This part closes the moving end of a bellows and passes a carriage's motion, 101.6 mm, to a tube inside the vacuum. Measured from the carriage's face along the common axis, the edge-welded bellows (38 mm outside, 22 mm bore) begins at 12 mm and the tube (18 mm outside, 16 mm bore) at 20 mm; the carriage has four 4.5 mm holes, 12.8 mm to either side of the axis and 6.8 mm above and below it. Two 6.35 mm water pipes, side by side at 9 mm centres, run through the middle in air, while the space between tube and bellows is at 3e-11 mbar; air pulls the part off the carriage with 72 N, the bake is at 230 °C, and 40 sources are built a year.

Air lies on one side of this part and ultra-high vacuum on the other, so every joint to the vacuum is a weld and every screw stays in air. It is turned from 304L, which welds cleanly.

The 16 mm bore passes the two pipes, 15.35 mm over both, with 0.3 mm to spare at each side. The 8 mm neck has the tube's own 1 mm wall, so both edges of the butt weld melt alike. It also holds that weld clear of the end face, where it can be reached before the bellows goes on.

The bellows is welded to a rim 0.5 mm thick. A groove 1.5 mm wide behind it keeps the heat from running into the solid body.

Four M4 threads hold the cap to the carriage and share the air load: 72 / 4 = 18 N each. They are blind, with 3.1 mm of metal left before the vacuum face.

The part in OpenSCAD (millimetres):

```openscad
// Bellows cap.

$fn = 96;

PITCH = 0.7;  // M4
PUSH_D = 18;
PUSH_WALL = 1;
BELLOWS_D = 38;
CAP_T = 12;
CAP_NECK = 8;
CAP_SCREWS = concat(ring(29, 2, 28), ring(29, 2, -28));
SCREW_D = 4;
SCREW_DEPTH = 7.5;  // of the thread
// thin rim that the bellows is welded to
RIM_T = 0.5;
RELIEF_W = 1.5;
RELIEF_D = 35;
eps = 0.01;

function ring(diameter, count, start = 0) =
    [for (i = [0 : count - 1])
        let (a = start + 360 * i / count)
        diameter / 2 * [cos(a), sin(a)]];

// A thin rim on the end face at z, with a relief behind it.
function weld_rim(z, s) = [
    [BELLOWS_D / 2, z],
    [BELLOWS_D / 2, z + s * RIM_T],
    [RELIEF_D / 2, z + s * RIM_T],
    [RELIEF_D / 2, z + s * (RIM_T + RELIEF_W)]
];

CAP_RIM = weld_rim(CAP_T, -1);
CAP = concat(
    [
        [PUSH_D / 2 - PUSH_WALL, CAP_T + CAP_NECK],
        [PUSH_D / 2, CAP_T + CAP_NECK],
        [PUSH_D / 2, CAP_T]
    ],
    CAP_RIM,
    [
        [BELLOWS_D / 2, CAP_RIM[3][1]],
        [BELLOWS_D / 2, 0.4],
        [BELLOWS_D / 2 - 0.4, 0],
        [PUSH_D / 2 - PUSH_WALL, 0]
    ]
);

// A blind tapped hole, up from z = 0; its core runs two pitches past the thread.
module tapped_hole(d, depth, pitch) {
    translate([0, 0, -eps]) {
        cylinder(d = d, h = depth + eps);
        cylinder(d = d - pitch, h = depth + 2 * pitch + eps);
    }
}

difference() {
    rotate_extrude() polygon(CAP);

    // carriage screws
    for (p = CAP_SCREWS)
        translate(p) tapped_hole(SCREW_D, SCREW_DEPTH, PITCH);
}
```
